- Root fitting of a spraying drone's front folding arm. It joins the arm tube to a hinge fork and is latched against it in flight.
- Datum: centre of the fork's mating face; x out along the arm, y toward the hinge pin, z along the pin.
- Pin: 12 mm, at x 0, y 35, in two flanged bushes of 14 mm outside diameter. The fork's knuckles, radius 17, begin at z ±31.5; a 1.5 mm friction washer lies on one side.
- Latch: two hooks, inner faces at z ±23.5, pull on an eccentric pin with a 10 mm seat at x 12, y −39.6. The pin must lock at any setting.
- Tube: carbon fibre, 50 mm outside, 46 mm bore, on the x axis.
- Two 6.5 mm leads and one of 5 mm pass from the hinge into the tube.
- Load: 490 N along z at x = 683.
- Crop chemicals and hosing.
- 2,000 a year.

The arm bends this fitting with 490 N × 0.683 m = 335 N m, and leads must pass through its middle. That calls for a hollow box, and at 2,000 a year a die-cast one in A380, with two slides for the knuckle.

- The box is 73 mm tall at the mating face, so the couple there has a long lever. It is only 20 mm long.
- A 66 mm deep cup holds the tube. It is bored to 50.1 mm for a thin glue film and has two 5 mm holes for cross pins. At its root, 325 N m on about 9,200 mm³ gives 35 MPa.
- A 4.5 mm end wall stops the tube and leaves a 44 mm opening for the leads, which bend round five rounded ribs.
- The knuckle's lugs end at z ±29, leaving room for bush flanges and washer. The box is cut back round the fork's knuckles.
- The catch lugs end at ±22.9, 0.6 mm inside the hooks. An M4 set screw enters square through a cast step and locks the eccentric.
- A380 holds 3 to 4% copper and corrodes under crop chemicals, so the casting is painted. The glue must also cover the tube's end, because wet carbon that touches the end wall corrodes the aluminium.

The part in FreeCAD (millimetres):

```python
"""Front socket."""

import math

import FreeCAD as App
import Part
from FreeCAD import Vector

SIDES = (1, -1)
XY = App.Placement()
YZ = App.Placement(Vector(), App.Rotation(Vector(1, 1, 1), 120))  # x along y, y along z, normal +x
tube_d = 50
pin_y = 35
knuckle_r = 17
lug_in = 21
lug_out = 29
bush_d = 14
catch_at = (12, -40.4)
catch_seat, catch_throw = 10, 0.8  # the catch pin is an eccentric, which sets the draw
lever_w = 58
hook_t = 5.5
socket_box, socket_seat = (20, 80), 66
socket_haunch, socket_floor = ((10, 20.5), (2, 20)), (4.5, 7)  # inside; the rear arms are longer and heavier, so the walls under their knuckles and sleeves are thicker
tube_pin = 24  # from the socket's mouth


def outline(points, inset=0):
    """The edges of a polygon; a third figure in a point is that corner's own radius.

    An inset needs a convex polygon that runs counterclockwise.
    """
    corners = []
    for i, p in enumerate(points):
        before, after = points[i - 1], points[(i + 1) % len(points)]
        corner = Vector(p[0], p[1], 0)
        a = (Vector(before[0], before[1], 0) - corner).normalize()
        b = (Vector(after[0], after[1], 0) - corner).normalize()
        half = a.getAngle(b) / 2
        inward = (a + b).normalize()
        corner = corner + inward * (inset / math.sin(half))
        if len(p) > 2:
            radius = p[2] - inset
            reach = radius / math.tan(half)
            middle = corner + inward * (radius / math.sin(half) - radius)
            corners.append((corner + a * reach, middle, corner + b * reach))
        else:
            corners.append((corner,))
    edges = []
    for i, c in enumerate(corners):
        if len(c) == 3:
            edges.append(Part.Arc(*c).toShape())
        edges.append(Part.LineSegment(c[-1], corners[(i + 1) % len(corners)][0]).toShape())
    return edges


def oblong(x0, x1, y0, y1):
    return [(x0, y0), (x1, y0), (x1, y1), (x0, y1)]


def outward(solid):
    """The solid with its faces turned outward."""
    if solid.Volume < 0:
        solid.reverse()
    return solid


def prism(points, start, end, draft=0, plane=XY):
    """The outline from start to end along the plane's normal; it leans in by the draft toward end."""
    up = Vector(0, 0, end - start)
    base = outline(points)
    if draft:
        top = [e.translated(up) for e in outline(points, abs(end - start) * math.tan(math.radians(draft)))]
        faces = [Part.Face(Part.Wire(base)), Part.Face(Part.Wire(top))]
        for low, high in zip(base, top):
            a, b = [v.Point for v in low.Vertexes]
            d, c = [v.Point for v in high.Vertexes]
            if isinstance(low.Curve, Part.Circle):
                angle = math.degrees(low.Length / low.Curve.Radius)
                faces.append(Part.LineSegment(a, d).toShape().revolve(low.Curve.Center, low.Curve.Axis, angle))
            else:
                faces.append(Part.Face(Part.makePolygon([a, b, c, d, a])))
        solid = Part.Solid(Part.makeShell(faces))
    else:
        solid = Part.Face(Part.Wire(base)).extrude(up)
    place = plane * App.Placement(Vector(0, 0, start), App.Rotation())
    return outward(solid).transformed(place.toMatrix())


def revolved(profile, at=XY):
    """A body of revolution about z from (radius, z) points."""
    points = [Vector(r, 0, z) for r, z in profile]
    solid = Part.Face(Part.makePolygon(points + points[:1])).revolve(Vector(), Vector(0, 0, 1), 360)
    return outward(solid).transformed(at.toMatrix())


def facing(at, z_dir):
    return App.Placement(Vector(*at), App.Rotation(Vector(0, 0, 1), Vector(*z_dir)))


TAP_DRILL = {3: 2.5, 4: 3.3, 5: 4.2, 6: 5, 8: 6.8}
DOWN = (0, 0, -1)


def hole(at, along, d, depth, **more):
    return {"at": tuple(at), "along": tuple(along), "d": d, "depth": depth, **more}


def tapped(at, along, size, thread, depth):
    return hole(at, along, TAP_DRILL[size], depth, tap=size, tap_depth=thread)


def drill(holes):
    """Drilled holes with their points; threads at the major diameter."""
    cutters = []
    for h in holes:
        r, depth = h.get("ream", h["d"]) / 2, h["depth"]
        mouth = [(h["tap"] / 2, 0), (h["tap"] / 2, h["tap_depth"]), (r, h["tap_depth"])] if "tap" in h else [(r, 0)]
        cutters.append(revolved([(0, 0), *mouth, (r, depth), (0, depth + 0.6 * r)], facing(h["at"], h["along"])))
    return cutters


catch_lug = (15, lever_w / 2 - hook_t - 0.6)
catch_axis = (catch_at[0], catch_at[1] + catch_throw)
catch_screw = facing((*catch_axis, sum(catch_lug) / 2), (1, 0, 0))
catch_flat, catch_flat_w = (26, 36), 8  # a cast step under the lever, square to the set screw


def socket_holes(rear):
    end, reach = socket_box[rear] + socket_seat, catch_flat[rear] - catch_at[0]
    return [
        hole((0, pin_y, 40), DOWN, bush_d - 0.5, 78, ream=bush_d),
        hole((*catch_axis, 30), DOWN, catch_seat - 0.2, 60, ream=catch_seat),
        tapped(catch_screw.multVec(Vector(0, 0, reach)), (-1, 0, 0), 4, reach - 2, reach - 0.5),
        *[hole((end - tube_pin, 0, s * 30), (0, 0, -s), 5, 8) for s in SIDES],
    ]


def socket_hollow(rear):
    y, z = socket_haunch[rear]
    return prism([(-29, -33, 11), (y, -33, 6), (24, -z, 6), (24, z, 6), (y, 33, 6), (-29, 33, 11)], -knuckle_r, socket_box[rear] - socket_floor[rear], 0.8, YZ)


def socket_reliefs(reach):
    """Room for the fork's two knuckles."""
    foot = pin_y - knuckle_r - 0.7
    forks = [prism([(-1, foot), (6.5, foot + 0.5), (14.5, 23.8), (19, 30), (19.5, reach), (-1, reach)], s * (lug_out - 0.5), s * 40) for s in SIDES]
    return [fork.common(prism(oblong(0, 60, *sorted((s * (lug_out + 0.4), s * 50))), 0, 20, 0.6, YZ)) for fork, s in zip(forks, SIDES)]


def knuckle_cores():
    """They also form the flat seats of the bushes' flanges."""
    r = bush_d / 2 - 0.4
    at = App.Placement(Vector(0, pin_y, 0), App.Rotation())
    return [revolved([(0, 0), (r - 0.5, 0), (r, s * lug_out), (11.3, s * lug_out), (11.9, s * 70), (0, s * 70)], at) for s in SIDES]


def lug_pair(points, inner, outer):
    """Two lugs that are thickest at the parting, x = 0."""
    lugs = []
    for side in SIDES:
        slab = oblong(-60, 60, *sorted((side * inner, side * outer)))
        both = prism(slab, 0, 90, 0.6, YZ).fuse(prism(slab, 0, -20, 0.6, YZ)).removeSplitter()
        lugs.append(prism(points, 0, side * 40).common(both))
    return lugs


socket_r = 29.3


def cast_socket(rear):
    box, end, r = socket_box[rear], socket_box[rear] + socket_seat, knuckle_r - 0.5
    gusset = [(62, 27), (62, 20)] if rear else [(52, 19), (52, 12), (box - 1, 12), (box - 1, 20)]
    socket = prism([(-33, -36.5, 9), (11.5, -36.5, 6), (28.5, -21.5, 6), (31, -10, 6), (31, 10, 6), (28.5, 21.5, 6), (11.5, 36.5, 6), (-33, 36.5, 9)], 0, box, 0.8, YZ)
    socket = socket.fuse(revolved([(0, box - 2), (socket_r, box - 2), (socket_r - 0.6, end - 16), (socket_r - 1.2, end - 14), (socket_r - 1.4, end), (0, end)], YZ))
    socket = socket.removeSplitter().cut(socket_reliefs(33))

    added = lug_pair([(-r, pin_y - r, r - 0.1), (15, pin_y - r), (19, 26), (r, pin_y + r - 0.3, r - 0.1), (-r, pin_y + r, r - 0.1)], lug_in, lug_out + 0.4)
    added += lug_pair([(0, 20), *gusset[::-1], (9, pin_y + 13), (0, pin_y + 14)], lug_in - 0.8, lug_in + 4.5)
    added.append(Part.makeCylinder(21 / 2, 2 * (lug_in + 2), Vector(0, pin_y, -lug_in - 2)))
    for z in (-13, -6.5, 0, 6.5, 13):  # the leads bend round these ribs, at three diameters
        rib = Part.makeCylinder(r, 4, Vector(0, 24.1 + r, z - 2))
        added.append(rib.common(prism(oblong(0, pin_y + r, z - 1.5, z + 1.5), 0, -20, 1.5, YZ)))
    step = [(catch_flat[rear], catch_axis[1] - s * catch_flat_w / 2) for s in SIDES]
    added += lug_pair([(0, -22), (0, -49.4), (18, -49, 6), *step, (66 if rear else 42, -22), (30, -16), (10, -16)], *catch_lug)
    for body in added:
        socket = socket.fuse(body).removeSplitter()

    socket = socket.cut([socket_hollow(rear), *knuckle_cores()])
    return socket.cut(revolved([(0, box - socket_floor[rear] - 1.5), (22, box - socket_floor[rear] - 1.5), (22.1, box), (24.1, box), (24.8, end - 1.5), (25.8, end), (0, end)], YZ))


rear = 0

socket = cast_socket(rear)
socket = socket.cut(Part.makeCylinder((tube_d + 0.1) / 2, socket_seat + 1, Vector(socket_box[rear], 0, 0), Vector(1, 0, 0)))
socket = socket.cut(drill(socket_holes(rear)))

result = socket.removeSplitter()
Part.show(result)
```
